- Keeps rain from getting behind a handle's mounting plate and through the door's spindle hole.
- It lies between the flat steel door and the plate. Riveted up, the gap between them is 1.7 mm.
- All positions are from the spindle's axis.
- Plate outline: 52 mm wide, with a half-round top of 26 mm radius centred 15 mm above the axis. Below the axis it tapers to 34 mm wide at 41 mm down, and ends at 46 mm.
- The plate is hollow underneath within 20 mm of the axis, and presses on nothing there.
- An 18 mm plastic bush passes through at the axis.
- Three 4.8 mm rivets pass through: 28 mm above, 28 mm below, and 19.8 mm left and 19.8 mm up.
- Outdoors for the cabinet's life, in sun, frost and rain.
- One per cabinet, 400 cabinets a year.

EPDM stands sun, ozone and frost, and a flat gasket can be cut from stock sheet without a mould. I take a soft grade, 40 Shore A, because only three rivets press it.

The sheet is 2 mm thick. In the 1.7 mm gap it is squeezed by 0.3 mm, or 15%.

Its outline follows the plate and stands 0.5 mm beyond it all round. Between the hollow under the plate and the plate's edge, at least 5 mm of rubber is pressed.

Water could also follow the bush or a rivet through the door, so those holes are cut undersize: 17.6 mm for the 18 mm bush and 4.5 mm for the 4.8 mm rivets. The rubber then grips each one. The narrowest web, between the left rivet and the rim, is nearly 4 mm, so the sheet is easy to cut and handle.

CAD program (build123d, mm):

```python
"""Plate gasket."""

from math import cos, radians, sin
from build123d import *

PLATE_T, PLATE_R, PLATE_RISE, PLATE_DROP, PLATE_FOOT = 2.5, 26, 15, 46, 17
GASKET_T = 2
GASKET_RIM = 0.5
GASKET_GRIP = 0.4
RIVET_CIRCLE, RIVET_ANGLES, RIVET_HOLE = 28, (90, 135, 270), 4.9
BUSH_D = 18


def toward(point, length, angle):
    return point[0] + length * cos(radians(angle)), point[1] + length * sin(radians(angle))


def rivet_places():
    return [toward((0, 0), RIVET_CIRCLE, angle) for angle in RIVET_ANGLES]


def plate_outline(foot):
    with BuildSketch(mode=Mode.PRIVATE) as outline:
        with BuildLine():
            side = [(PLATE_R, PLATE_RISE), (PLATE_R, 0), (PLATE_FOOT, 2 * PLATE_T - PLATE_DROP), (PLATE_FOOT, foot)]
            Polyline(*side, *[(-x, y) for x, y in side[::-1]])
            CenterArc((0, PLATE_RISE), PLATE_R, 0, 180)
        make_face()
    return outline.sketch


with BuildPart() as gasket:
    with BuildSketch():
        add(plate_outline(-PLATE_DROP))
        offset(amount=GASKET_RIM, kind=Kind.INTERSECTION)
        Circle((BUSH_D - GASKET_GRIP) / 2, mode=Mode.SUBTRACT)  # tight round the bush and the rivets
        with Locations(*rivet_places()):
            Circle((RIVET_HOLE - GASKET_GRIP) / 2, mode=Mode.SUBTRACT)
    extrude(amount=GASKET_T)

result = gasket.part
```
